This is the inner, main length of a folding spray boom on a drone. Measure everything from the boom's fold axis, which is upright.

The knuckle at the fold has an 18.1 mm socket from 17 to 40 mm, crossed by two level M3 bolts at 23 and 34 mm. At the other end a coupler with an 18.1 mm bore covers the last 22 mm; there your piece butts against a thinner extension at 216 mm. A nozzle clamp for 18 mm tube grips it at 82 mm.

The whole boom ends at 328 mm and must hold 40 N sideways there, as when someone walks into it. It hangs in pesticide mist and is rinsed by hand. Every gram counts in flight. Build rate: 400 a year.

Both sockets and the nozzle clamp call for an 18 mm outside, and the two stops are 199 mm apart. What remains to choose is the material and the wall.

I use epoxy-glass tube with a 1.5 mm wall, sawn to length and drilled. The glass soon blunts plain steel, so the saw and drill are carbide or diamond, and the dust is drawn off. It is light, does not rust and bonds well in the coupler.

The worst place is the bolt hole at 34 mm, because a sideways push stresses exactly the sides that the level bolts pierce. There the moment is 40 N x 294 mm = 11.8 N m. With two 3.2 mm openings the section modulus falls from 296 to about 224 mm³, so the stress is 53 MPa. That is the plain bending stress at the tube's outer face; the edge of a hole sees about twice as much, some 105 MPa. Rolled phenolic tube of the same size would save 8 g, but it breaks at roughly 50 to 80 MPa, and at less once it has soaked up water through its sawn ends and holes, so it would not hold the 40 N. Epoxy-glass bears about 200 MPa, 1.9 times the stress at the hole's edge, and takes up hardly any water. The piece weighs about 29 g, and I want its strength proved on a sample.

The holes are 6 and 17 mm from the tube's end. The far end stays plain, since any hole there would only weaken the glued joint.

CAD program (CadQuery, mm):

```python
"""Boom tube of epoxy-glass, drawn along Z. Its knuckle end lies on z = 0, 17 mm from the fold axis; the level bolts run along X."""

import cadquery as cq

PLATE_HOLE = 3.2
LEG_D = 18
LEG_WALL = 1.5
BOOM_SEAT = 17
BOOM_BOLTS = (23, 34)
BOOM_L = 199


def tube(d, wall, length):
    return cq.Workplane("XY").circle(d / 2).circle(d / 2 - wall).extrude(length)


bolts = (
    cq.Workplane("YZ")
    .pushPoints([(0, y - BOOM_SEAT) for y in BOOM_BOLTS])
    .circle(PLATE_HOLE / 2)
    .extrude(LEG_D, both=True)
)

boom = tube(LEG_D, LEG_WALL, BOOM_L).cut(bolts)

result = boom
```
